- Closes the lower rear half of a machine bed's left side, where there are open gaps between its bottom sill and upper girder.
- Datum: the seam at the bed's mid-length, and the sill's underside. Posts 200 wide join sill and girder, centred at the seam, 1000 and 2000. The outer faces of sill, girder and posts lie in one plane.
- M6 threads in the girder, 383 up, at 103.5, 483.5, 863.5, 1243.5, 1623.5 and 2003.5 behind the seam. A 2 mm outer cover shares these screws; its lower edge is 360 up.
- M6 threads in the sill, 40 up, at 80, 1000 and 1920.
- Lifting lugs, 60 wide and 40 high, stick out at 850 and 2045, centred 40 up. They stay usable.
- The next panel ends 0.5 ahead of the seam; the bed's rear panel stands at 2106.
- Dust and sparks inside; no load but knocks.
- Needed: 120 a year.

Everything it touches lies in one plane, so a flat blank is enough: 2 mm DC01, laser-cut, 2105.5 x 400, with no bends. It weighs about 13 kg.

The lower edge is flush with the sill. The upper edge stands at 400, 40 mm above the outer cover's lower edge, so the two overlap and leave no slot for sparks. The six upper screws clamp cover and panel together; three more hold the foot. All nine holes are 6.6 for M6.

Each lug passes through a window of 74 x 54 with 8 mm corners. That leaves 7 mm all round, and the bed can be lifted with the panel on. A gap of 1 mm remains to the next panel at the seam; the post behind it keeps sparks in.

The model, in OpenSCAD:

```openscad
// Left rear panel. y runs to the rear, with the seam at y = 2040; z runs up, with the sill's underside at z = 145.

$fn = 96;

SHEET = 2;
CLEAR_M6 = 6.6;
BED_FRONT = -60;
BED_LENGTH = 4200;
BED_BOTTOM = 145;
BED_REAR = BED_FRONT + BED_LENGTH;
SILL = [200, 80, 10];
POST = [200, 200, 10];
BAY = 1000;
STATIONS = [for (i = [0:4]) BED_FRONT + POST[0] / 2 + BAY * i];
CAP = 6;
LUG = [60, 40];
LUG_YS = [2890, 4085];
COVER_SCREW_Z = 528;
COVER_SEAM = STATIONS[2];
COVER_PITCH = 380;
COVER_LENGTH = BED_REAR + CAP - COVER_SEAM - 1;
COVER_Y = COVER_SEAM + 1 + COVER_LENGTH / 2;
COVER_SCREW_YS = [for (i = [0:5]) COVER_Y + COVER_PITCH * (i - 2.5)];
PANEL_TOP = 545;
PANEL_SCREW_YS = [2120, 3040, 3960];

module rounded(w, h, r) {
    offset(r = r) square([w - 2 * r, h - 2 * r], center = true);
}

// Drawn in y, z.
module panel_profile() {
    y0 = COVER_SEAM + 0.5;
    y1 = BED_REAR + CAP;
    sill = BED_BOTTOM + SILL[1] / 2;

    difference() {
        translate([y0, BED_BOTTOM]) square([y1 - y0, PANEL_TOP - BED_BOTTOM]);

        for (y = COVER_SCREW_YS)
            translate([y, COVER_SCREW_Z]) circle(d = CLEAR_M6);
        for (y = PANEL_SCREW_YS)
            translate([y, sill]) circle(d = CLEAR_M6);
        for (y = LUG_YS)
            translate([y, sill]) rounded(LUG[0] + 14, LUG[1] + 14, 8);
    }
}

// Flat, about x = 0.
rotate([90, 0, 90])
    linear_extrude(height = SHEET, center = true)
        panel_profile();
```
